- A lifting actuator stands on a preloaded spring, so that the lift yields when someone steps on the raised squeegee. This part carries the spring and hangs on a pin.
- Datum: the pin's axis (10 mm pin). The actuator's axis crosses it at a right angle.
- Actuator: 32 mm round body that slides up to 10 mm along its axis, through this part; its 12 mm wide eye sits on the same pin.
- Spring: 43.5 mm outside, 4.5 mm wire, seated 32 mm from the pin, round the actuator.
- Room along the pin: 58 mm between two bushes.
- A link's plate lies 15 mm to one side of the pin and starts 11 mm along; it diverges from the actuator's axis by 17.8° or more. The link's two sides stand 62 mm apart inside, and meet the plate in bends of 4 mm inner radius.
- Load: 310 N at rest, 444 N at full travel.
- Damp, with detergent. 100 a year.

The spring needs a flat seat with a hole, and the pin needs two eyes: that is a channel. It is laser cut from 3 mm S235, bent, drilled for the actuator, reamed in line for the pin and zinc plated.

It is 57.4 mm wide, 0.6 mm less than the room between the bushes. The web's face is the spring's seat, 32 mm from the pin. Its 32.3 mm hole lets the actuator slide.

The hole decides the web's depth. At 44 mm, a strip of 5.85 mm stays on each side. At 444 N the web bends there with 222 N × 14.8 mm = 3.3 N m, on a section modulus of 17.6 mm³. That is 187 MPa against a yield of 235: enough, but the weakest spot.

Straight legs 44 mm deep would strike the link's plate. So they taper to 16 mm at their ends, and the nearest corner clears the plate's flat by about 1 mm. The link's bend is closer: with the part centred on the pin, 0.6 mm is left there.

The model, in FreeCAD:

```python
"""Strut stirrup. It swings on the lower link's pin; the strut slides through its web, on which the relief spring stands."""

import FreeCAD as App
import Part
from FreeCAD import Vector

LINK_W = 70
LINK_EAR = 11
BUSH_L = 7
BUSH_T = 1
PIN_HOLE = 10.1
STRUT_D = 32
STIRRUP_W = LINK_W - 2 * (BUSH_L - BUSH_T) - 0.6
STIRRUP_H = 44
STIRRUP_L = 32
STIRRUP_T = 3
STIRRUP_BORE = STRUT_D + 0.3


def rounded_block(x, z, radius):
    """A block from below the ears up to z, x to each side, with its two upper long edges rounded."""
    bottom = -LINK_EAR - 1
    block = Part.makeBox(2 * x, 2 * STIRRUP_H, z - bottom, Vector(-x, -STIRRUP_H, bottom))
    edges = [e for e in block.Edges
             if abs(e.CenterOfMass.z - z) < 0.01 and abs(abs(e.CenterOfMass.x) - x) < 0.01]
    return block.makeFillet(radius, edges)


# The bent sheet
outer = rounded_block(STIRRUP_W / 2, STIRRUP_L, 2 * STIRRUP_T)
inner = rounded_block(STIRRUP_W / 2 - STIRRUP_T, STIRRUP_L - STIRRUP_T, STIRRUP_T)
sheet = outer.cut(inner)

# Its outline, seen along the pin
knee = STIRRUP_L - 3 * STIRRUP_T
right = [(LINK_EAR - 3, -LINK_EAR), (STIRRUP_H / 2, knee), (STIRRUP_H / 2, STIRRUP_L + 1)]
corners = right + [(-y, z) for y, z in right[::-1]]
points = [Vector(-STIRRUP_W, y, z) for y, z in corners]
outline = Part.Face(Part.makePolygon(points + points[:1])).extrude(Vector(2 * STIRRUP_W, 0, 0))
ear_edges = [e for e in outline.Edges
             if abs(e.CenterOfMass.z + LINK_EAR) < 0.01 and abs(e.CenterOfMass.x) < 0.01]
outline = outline.makeFillet(8, ear_edges)

pin = Part.makeCylinder(PIN_HOLE / 2, 2 * STIRRUP_W, Vector(-STIRRUP_W, 0, 0), Vector(1, 0, 0))
bore = Part.makeCylinder(STIRRUP_BORE / 2, 4 * STIRRUP_T, Vector(0, 0, STIRRUP_L - 2 * STIRRUP_T))

stirrup = sheet.common(outline).cut(pin).cut(bore)

result = stirrup.removeSplitter()
Part.show(result)
```
